Job: close the valve hole in a handle's aluminium block, guide a spool, and form the seat that the spool shuts on. Air at 7 bar.

Depths count from the block's face. The hole is threaded M16 x 1 to 10 mm, then 14 mm in diameter to 21 mm, then 13 mm on to the bottom at 44 mm. A 5 mm passage enters from the side at 18 mm depth. Between it and the space beyond, air may pass only through the seat, in either direction, never outside or round the plug.

The spool has a 5.95 mm stem that sticks out 9 mm in front, with its own O-ring at about 8 mm depth, a 2.8 mm waist from 12 to 21.8 mm for the air to pass along, and a 6.96 mm land from 21.8 to 25.1 mm. Behind that an O-ring of 7.7 mm outside diameter, centred at 25.9 mm, shuts on the seat. The spool moves 4.4 mm inward. A thumb lever leaves 4 mm of room in front of the face. 120 a year.

Guide, throat and seat must be in line, so I turn and bore them in one holding, in free-cutting brass. The stem's guide is 6 mm up to 15 mm depth, and the throat 7 mm beyond. A 45° seat, 1 mm wide, opens the throat's end at 26.5 mm for the spool's O-ring.

Two outside grooves take 1.5 mm O-rings, one on each side of the passage. Each leaves 1.2 mm for the cord, a 20 % squeeze. The outside steps down from 13.7 to 12.7 mm with the hole, so the inner ring reaches its bore without rubbing past the passage.

A 4 mm cross hole at 18 mm depth lets the air through on both sides: 25 mm² against the passage's 20. A groove round it makes the plug's final angle unimportant. The 3 mm thick head has a 3 mm slot for a forked driver that clears the stem. The plug is nickel plated.

CAD program (build123d, mm):

```python
"""Guide plug."""

from build123d import *

STANDING = (Align.CENTER, Align.CENTER, Align.MIN)
M16F = (16, 1)
valve_bore = 13
valve_land = 14
port_y = 18
plug_steps = [(22, -3, 0), (M16F[0], 0, 7), (valve_land - 0.3, 7, port_y), (valve_bore - 0.3, port_y, 26.5)]
plug_seals = [(11.6, 11.5, 13.5), (10.6, 23, 25)]
plug_grooves = [(14.4, 0, 2), (10, port_y - 3, port_y + 3), *plug_seals]
plug_bore, plug_lead, plug_seat = [(6, -3, 15), (7, 15, plug_steps[-1][2])], 0.5, 1  # stem guide, throat and 45 degree seat
plug_port, plug_slot_w, plug_slot_depth = 4, 3, 1.5  # the slot takes a forked driver, which clears the stem


def contour(steps, edge=0.4):
    """(radius, z) along steps of (diameter, from, to), with the outside corners broken."""
    points = []
    for k, (d, z0, z1) in enumerate(steps):
        low = min(edge, (d - (steps[k - 1][0] if k else 0)) / 4)
        high = min(edge, (d - (steps[k + 1][0] if k + 1 < len(steps) else 0)) / 4)
        points += [(d / 2 - low, z0), (d / 2, z0 + low)] if low > 0 else [(d / 2, z0)]
        points += [(d / 2, z1 - high), (d / 2 - high, z1)] if high > 0 else [(d / 2, z1)]
    return points


def bore_contour(steps, low=0.0, high=0.0):
    """(radius, z) along a stepped bore, with a lead-in at either mouth."""
    (r0, z0), *middle, (r1, z1) = contour(steps, 0)
    return [*([(r0 + low, z0)] if low else []), (r0, z0 + low), *middle, (r1, z1 - high), *([(r1 + high, z1)] if high else [])]


def half_section(points):
    """What lies between a contour and the z axis."""
    with BuildSketch(Plane.XZ) as sketch:
        Polygon((0, points[0][1]), *points, (0, points[-1][1]), align=None)
    return sketch.sketch


def groove_section(grooves):
    with BuildSketch(Plane.XZ) as sketch:
        for d, z0, z1 in grooves:
            with Locations((d / 2, z0)):
                Rectangle(4, z1 - z0, align=Align.MIN)
    return sketch.sketch


def circles(d, centres=((0, 0),), plane=Plane.XY):
    with BuildSketch(plane) as sketch:
        with Locations(*centres):
            Circle(d / 2)
    return sketch.sketch


head = plug_steps[0][1]
with BuildPart() as part:
    revolve(half_section(contour(plug_steps)))
    revolve(groove_section(plug_grooves), mode=Mode.SUBTRACT)
    revolve(half_section(bore_contour(plug_bore[:1], high=plug_lead)), mode=Mode.SUBTRACT)
    revolve(half_section(bore_contour(plug_bore[1:], high=plug_seat)), mode=Mode.SUBTRACT)
    extrude(circles(plug_port, [(0, port_y)], Plane.XZ), valve_bore, both=True, mode=Mode.SUBTRACT)
    with Locations((0, 0, head)):
        Box(plug_steps[0][0], plug_slot_w, plug_slot_depth, align=STANDING, mode=Mode.SUBTRACT)

result = part.part
```
